- Connects the sliding crosshead of an underwater gripper to one jaw; two work each jaw, above and below.
- Datum: the crosshead's pin. With the jaws shut, the jaw's pin lies 32.0 mm to the side and 27.2 mm ahead.
- Both pins are stainless shoulder screws, 6 mm across. The piece swings on them at every stroke.
- On the crosshead's pin it lies flat against one link of the other jaw. Together they have 4.2 mm between the crosshead and the screw's head or nut.
- The jaw's bush has a flange 12 mm across, on which the piece slides.
- Rod force 1,300 N at peak, shared by four. The worst case is with the jaws shut.
- Sea water and sand, no grease.
- 24 a year.

The two pins stand √(32.0² + 27.2²) = 42 mm apart, which sets the hole distance. Stainless steel turning on stainless screws would gall without grease. Nickel silver does not, and it stands sea water. The piece is flat, so it is cut from sheet by laser.

Two links share 4.2 mm, so each is 2 mm thick and a little play remains. Shut, the link leans 50° off the rod, and its force is 1,300 / 4 / cos 50° = 505 N. Beside a hole 12 − 6.05 = 5.95 mm of width is left, which gives 42 MPa. The pressure on the pin is also 42 MPa.

The 12 mm width matches the flange it slides on, and the ends are full radii, so nothing sticks out as it swings. Both holes are reamed to 6.05 mm, because play there would show at the jaw tips.

CAD program (build123d, mm):

```python
"""Link."""

from typing import NamedTuple
from build123d import *

DOWN = (0, 0, -1)
PIVOT_D = 6
LINK_L = 42
LINK_W = 12
LINK_T = 2


class Bore(NamedTuple):
    """A drilled hole: its mouth, its way, and its depth at full diameter."""

    at: tuple
    along: tuple
    d: float
    depth: float
    thread: float = 0
    pitch: float = 0
    sink: float = 0
    reamed: bool = False


def holes(bores):
    """The rooms that these holes take, each with its drill's point."""
    rooms = []
    for b in bores:
        core = b.d - b.pitch if b.depth > b.thread else b.d
        mouth = [(b.sink, 1), (b.sink, 0), (b.d, (b.d - b.sink) / 2)] if b.sink else [(b.d, 0)]
        step = [(b.d, -b.thread), (core, -b.thread)] if core < b.d else []
        points = [(0, mouth[0][1]), *mouth, *step, (core, -b.depth), (0, -b.depth - 0.3 * core)]
        face = Face(Wire.make_polygon([(d / 2, 0, z) for d, z in points]))
        rooms.append(Solid.revolve(face, 360, Axis.Z).moved(Plane(b.at, z_dir=-Vector(b.along)).location))
    return rooms


LINK_HOLES = [Bore((0, y, LINK_T), DOWN, PIVOT_D + 0.05, LINK_T, reamed=True) for y in (0, LINK_L)]

with BuildPart() as part:
    with BuildSketch():
        with Locations((0, LINK_L / 2)):
            SlotCenterToCenter(LINK_L, LINK_W, rotation=90)
    extrude(amount=LINK_T)
    add(holes(LINK_HOLES), mode=Mode.SUBTRACT)

result = part.part
```
